This piece holds a small gear motor level on a flat steel chassis, in line with a screw that it drives through a coupling. The coupling accepts some offset and no thrust reaches the motor.

Datum: x = 0 at the gearbox's mounting face, motor toward +x; z = 0 on the chassis; y = 0 on the shaft.
- Shaft axis at z 23.5. Gearbox 36 across, centring boss 22 across and 2.5 high, four M3 threads on a 28 circle at 45°.
- Motor 105 long, 0.43 kg, up to 0.6 N m.
- Coupling, 25 across, begins at x -10.
- Chassis has M3 threads at x 20, y ±27.
- Two cable clamps with M4 screws sit on the motor side at y ±29, z 27. Their wires must be kept from the coupling.
- Electronics stand beyond y ±40.
- Dry, inside a housing; 1,000 a year.

An L of 3 mm steel does everything here: one upright face for the gearbox and one foot. It is laser-cut, tapped, bent once and zinc-plated, with no special tooling. The two wire clamps' holes are cut 3.3 and tapped M4; the model shows them at the thread's outside, 4 mm.

The foot runs under the motor, to x 30, so the coupling side stays free. Its top is 2.5 mm below the gearbox, and its screws at y ±27 lie outside the motor's 18 mm radius, where a screwdriver reaches them from above.

Strength isn't the issue. The torque puts 0.6 / 0.054 = 11 N on the foot screws. The motor's weight bends the plate with about 0.22 N m, which is 3 MPa where the boss hole leaves 50 mm of its width.

The boss centres in a 22.2 hole, and 3.6 holes in the foot let the fitter line up the shaft. The coupling takes what the bend leaves. The upright is 43 high and 72 wide, so the two wire clamps fit on its motor side and the plate itself screens the wires from the coupling.

The model, in build123d:

```python
"""Motor bracket. The gearbox lies on x = 0, the foot on z = 0."""

import cmath
import math
from build123d import *

RAIL_Z0 = 9
SCREW_Z = 32.5  # ball screw's axis
MOTOR_X = 880
MOTOR_BOSS = 22
MOTOR_PCD = 28
MOTOR_BRACKET_HALF, MOTOR_BRACKET_FOOT, MOTOR_BRACKET_TOP = 36, 30, 52
MOTOR_BRACKET_SCREWS = [(MOTOR_X + 20, side * 27) for side in (-1, 1)]
STEEL_T = 3
FEED_CLIP_Y = 29
FEED_CLIP_Z = 36
SIDES = (-1, 1)


def polar(length, angle):
    return cmath.rect(length, math.radians(angle))


def ring_of(diameter):
    """Four places on a bolt circle, at 45 degrees."""
    return [(p.real, p.imag) for p in (polar(diameter / 2, 45 + 90 * k) for k in range(4))]


def prism(face, plane, length):
    return Solid.extrude(plane * face, plane.z_dir * length)


def strip(start, angle, moves, thickness):
    """The section of a bent strip. Its middle runs from start by moves: a length, or (radius, angle)."""
    flanks = []
    for side in SIDES:
        at, way, edges = start + polar(side * thickness / 2, angle + 90), angle, []
        for move in moves:
            if isinstance(move, tuple):
                turn = math.copysign(90, move[1])
                radius = move[0] - side * thickness / 2 * turn / 90
                centre = at + polar(radius, way + turn)
                points = [centre + polar(radius, way - turn + move[1] * k / 2) for k in range(3)]
                way += move[1]
            else:
                points = [at, at + polar(move, way)]
            edges.append((Edge.make_three_point_arc if len(points) == 3 else Edge.make_line)(*[(p.real, p.imag) for p in points]))
            at = points[-1]
        flanks.append(edges)
    ends = [Edge.make_line(flanks[0][k] @ t, flanks[1][k] @ t) for k, t in ((0, 0), (-1, 1))]
    return Face(Wire([ends[0], *flanks[0], ends[1], *flanks[1]]))


def drill(at, way, d, depth):
    return Solid.make_cylinder(d / 2, depth, Plane(at, z_dir=way))


STEEL_BEND = (1.5 * STEEL_T, 90)
MOTOR_BRACKET_H = MOTOR_BRACKET_TOP - RAIL_Z0
MOTOR_BRACKET_PATH = complex(-STEEL_T / 2, MOTOR_BRACKET_H), -90, [MOTOR_BRACKET_H - 2 * STEEL_T, STEEL_BEND, MOTOR_BRACKET_FOOT - STEEL_T]

axis = SCREW_Z - RAIL_Z0
with BuildPart() as bracket:
    add(prism(strip(*MOTOR_BRACKET_PATH, STEEL_T), Plane.XZ.offset(-MOTOR_BRACKET_HALF), 2 * MOTOR_BRACKET_HALF))
    fillet(bracket.edges().filter_by(Axis.X).group_by(Axis.Z)[-1] + bracket.edges().filter_by(Axis.Z).group_by(Axis.X)[-1], 5)
    add([drill((0, y, axis + z), (-1, 0, 0), d, STEEL_T) for y, z, d in [(0, 0, MOTOR_BOSS + 0.2)] + [(*p, 3.4) for p in ring_of(MOTOR_PCD)]], mode=Mode.SUBTRACT)
    add([drill((x - MOTOR_X, y, 0), (0, 0, 1), 3.6, STEEL_T) for x, y in MOTOR_BRACKET_SCREWS], mode=Mode.SUBTRACT)
    add([drill((0, side * FEED_CLIP_Y, FEED_CLIP_Z - RAIL_Z0), (-1, 0, 0), 4, STEEL_T) for side in SIDES], mode=Mode.SUBTRACT)

result = bracket.part
```
